- Couples a removable motor to the first pinion of a gearbox. It stays in the gearbox when the motor is taken off.
- Datum: front face of its 20 x 37 x 9 ball bearing, z = 0, toward the motor positive. The inner ring is 25.5 mm across and must be held both ways.
- Pinion: hardened, with an 8 mm shank 8.5 mm long, pressed in from the front. Its shoulder rests at z = -2.7.
- Motor shaft: 8 mm, enters from behind, tip at z = 6.9.
- A clamp collar, 12 mm bore and 12 mm wide, sits at z = 11.9 to 23.9. It must stay there when loosened.
- The motor's pilot begins at z = 29.9.
- 1.5 N m at worst; 3,000 rpm, up to 3,900 unloaded.
- Pinion and motor shaft must share one axis.
- 3,000 a year.

One 8 mm bore, reamed right through, takes the pinion's shank in front and the motor shaft behind, so both share an axis without a second fit. The hub is turned from toughened 42CrMo4, which springs back when the clamp is released, and ground on the bearing seat.

A 24 mm shoulder stays below the edge of the bearing's inner ring; a circlip groove in front holds the other side.

Behind the shoulder the hub becomes a collet, 12 mm outside with a 2 mm wall. A 1 mm saw cut across the whole diameter splits it into two halves for 15.2 mm. The cut ends 0.5 mm short of the shoulder, so the bearing seat stays whole.

The collar rests against a 14 mm neck. A second circlip groove behind it keeps it in place when loose. The hub ends 3.7 mm before the motor's pilot.

The part in build123d (millimetres):

```python
"""Input hub. One bore takes the first sun (the pinion) in front and the motor shaft in the slit collet behind.

Here z = 0 is the hub's front face, 2.7 mm in front of the bearing's front face; z points to the motor.
"""

import math
from build123d import *

LEAD = 0.5  # lead-in of seats, spigots and shaft ends
EDGE = 0.2  # broken edge
SEAT = 0.008  # a ground seat is this much tight (k5), or free where it must slide (g5)
OUTPUT_BEARING = (17, 35, 10, 22)  # 6003 NR
CARRIER_BEARING = (20, 42, 8, 27.2)  # 16004
INPUT_BEARING = (20, 37, 9, 25.5)  # 6904
FLANGE_L = 22.5
RING_L = 32.5
HOUSING_L = 19.5
X_RING = FLANGE_L
X_HOUSING = X_RING + RING_L
X_ADAPTER = X_HOUSING + HOUSING_L
PORT_Z = 7
COLLAR_T = 1.5
X_OUTPUT_CARRIER = OUTPUT_BEARING[2] + COLLAR_T
OUTPUT_W = 13
WASHER_T = 0.8
FLOAT = 0.1  # end play at each running face
FIRST_CARRIER_T = 5
FIRST_SUN_GAP = 0.6
FIRST_SUN_W = 10.6
FRONT_CHEEK_T = 5.4
REAR_CHEEK_T = 4
CARRIER_GAP = 0.5
WINDOW_L = 2 * WASHER_T + OUTPUT_W + 2 * FLOAT
X_OUTPUT_STAGE = X_OUTPUT_CARRIER + FRONT_CHEEK_T
X_CAGE_END = X_OUTPUT_STAGE + WINDOW_L + REAR_CHEEK_T
X_CARRIER_BEARING = X_CAGE_END + CARRIER_GAP
X_SHAFT_END = X_CARRIER_BEARING + CARRIER_BEARING[2]
X_FIRST_CARRIER = X_SHAFT_END + CARRIER_GAP
X_INPUT_STAGE = X_FIRST_CARRIER + FIRST_CARRIER_T
X_HUB = X_INPUT_STAGE + FIRST_SUN_GAP + FIRST_SUN_W
HUB_GROOVE, HUB_LAND, HUB_CLIP_T = 19, 1.5, 1.2  # DIN 471, 20 x 1.2
GROOVE_PLAY = 0.1
HUB_SHOULDER_D, HUB_SHOULDER_T, HUB_NECK_D, COLLET_D, COLLET_SLIT = 24, 1.5, 14, 12, 1
CLAMP_W = 12
COLLET_GROOVE, COLLET_CLIP_T, COLLET_LAND = 11.5, 1, 1.2  # DIN 471, 12 x 1: keeps the loosened collar in its place
X_INPUT_BEARING = X_HUB + HUB_LAND + HUB_CLIP_T
X_BORE_CLIP = X_INPUT_BEARING + INPUT_BEARING[2]
X_CLAMP = X_ADAPTER + PORT_Z - CLAMP_W / 2
X_COLLET_CLIP = X_CLAMP + CLAMP_W + GROOVE_PLAY
HUB_L = X_COLLET_CLIP + COLLET_CLIP_T + COLLET_LAND - X_HUB
SLIT_L = X_HUB + HUB_L - X_BORE_CLIP - HUB_SHOULDER_T - LEAD
MOTOR_SHAFT_D = 8


def stepped(start, *runs, bore=False):
    """A contour [(diameter, z), ...] of runs (diameter, to z, chamfer); each outer corner is chamfered."""
    inward = 2 if bore else -2
    points = []
    for k, (d, end, corner) in enumerate(runs):
        free = [not 0 <= n < len(runs) or (runs[n][0] - d) * inward > 0 for n in (k - 1, k + 1)]
        points += [(d + inward * corner, start), (d, start + corner)] if corner and free[0] else [(d, start)]
        points += [(d, end - corner), (d + inward * corner, end)] if corner and free[1] else [(d, end)]
        start = end
    return [point for point, before in zip(points, [None, *points]) if not before or math.dist(point, before) > 1e-6]


def half_section(outside, bore=None):
    """The sketch that a turned piece is revolved from."""
    bore = bore or [(0, outside[0][1]), (0, outside[-1][1])]
    with BuildSketch(Plane.XZ) as sketch:
        Polygon(*[(d / 2, z) for d, z in outside + bore[::-1]], align=None)
    return sketch.sketch


def groove(d, z, width, to):
    """The section of a circlip groove, from its floor to the diameter that it opens on."""
    return half_section([(d, z), (d, z + width)], [(to, z), (to, z + width)])


HUB_OUTSIDE = stepped(
    0,
    (INPUT_BEARING[0] + SEAT, X_BORE_CLIP - X_HUB, 0.3),
    (HUB_SHOULDER_D, X_BORE_CLIP + HUB_SHOULDER_T - X_HUB, EDGE),
    (HUB_NECK_D, X_CLAMP - X_HUB, 0),
    (COLLET_D - SEAT, HUB_L, 0.3),
)
HUB_BORE = stepped(0, (MOTOR_SHAFT_D, HUB_L, LEAD), bore=True)
HUB_CLIP_GROOVE = (HUB_GROOVE, HUB_LAND - GROOVE_PLAY, HUB_CLIP_T + GROOVE_PLAY)
COLLET_CLIP_GROOVE = (COLLET_GROOVE, X_COLLET_CLIP - GROOVE_PLAY - X_HUB, COLLET_CLIP_T + GROOVE_PLAY)

with BuildPart() as hub:
    revolve(half_section(HUB_OUTSIDE, HUB_BORE), Axis.Z)
    for sizes in (HUB_CLIP_GROOVE, COLLET_CLIP_GROOVE):
        revolve(groove(*sizes, HUB_SHOULDER_D), Axis.Z, mode=Mode.SUBTRACT)
    with Locations((0, 0, HUB_L)):
        Box(HUB_SHOULDER_D, COLLET_SLIT, 2 * SLIT_L, mode=Mode.SUBTRACT)

result = hub.part
```
